- A battery stands upright in a sleeve in a small robot. This part keeps it from rattling and takes up differences in length.
- Battery: 50 g, lower end 30 x 15 mm with 2 mm corners; it has 0.5 mm of play on each side in the sleeve, whose roof stops its upper end.
- Door: flat inner face, 2.9 mm below the battery's end. Allow 0.5 mm either way for pack and sleeve.
- To close, the door is lifted into place 2.75 mm too far back, then slid forward along the 15 mm side. The part travels with the door and must not catch on the battery's edge.
- Pack changed several times a day, at 10 to 35 °C.
- Yearly need: 200.

The gap can lie anywhere between 2.4 and 3.4 mm, so the pad must be thicker than the widest gap and soft enough for the narrowest. Foam sheet of 4 mm does this: squeezed by 1.1 mm in the middle case, it still presses with 0.6 mm in the worst. A 3 mm sheet could be loose.

The outline is 24 x 7 mm, which under the battery's end leaves 3 mm at either side and 4 mm in front and behind. While the door slides its 2.75 mm, the pad therefore stays under the battery. Even with a pack pushed 0.5 mm forward by its play in the sleeve, it keeps 4 - 2.75 - 0.5 = 0.75 mm inside the edge, which leaves room for sticking it on by hand. A pad 9 mm long would then pass the edge by 0.25 mm, where the foam can spring up and catch. Free sliding is still to be tested. Corners of 2 mm radius are less likely to peel.

The battery's weight over about 165 mm² is only 3 kPa; how well the foam holds against knocks remains to be tested.

Laser cutting from self-adhesive sheet needs no die, and the adhesive back fixes the pad to the door.

CAD program (build123d, mm):

```python
"""Battery pad."""

from build123d import *

PAD_T = 4
PAD_W = 24
PAD_L = 7  # stays under the battery while the door slides
PAD_CORNER = 2

with BuildPart() as pad:
    with BuildSketch():
        RectangleRounded(PAD_W, PAD_L, PAD_CORNER)
    extrude(amount=PAD_T)

result = pad.part
```
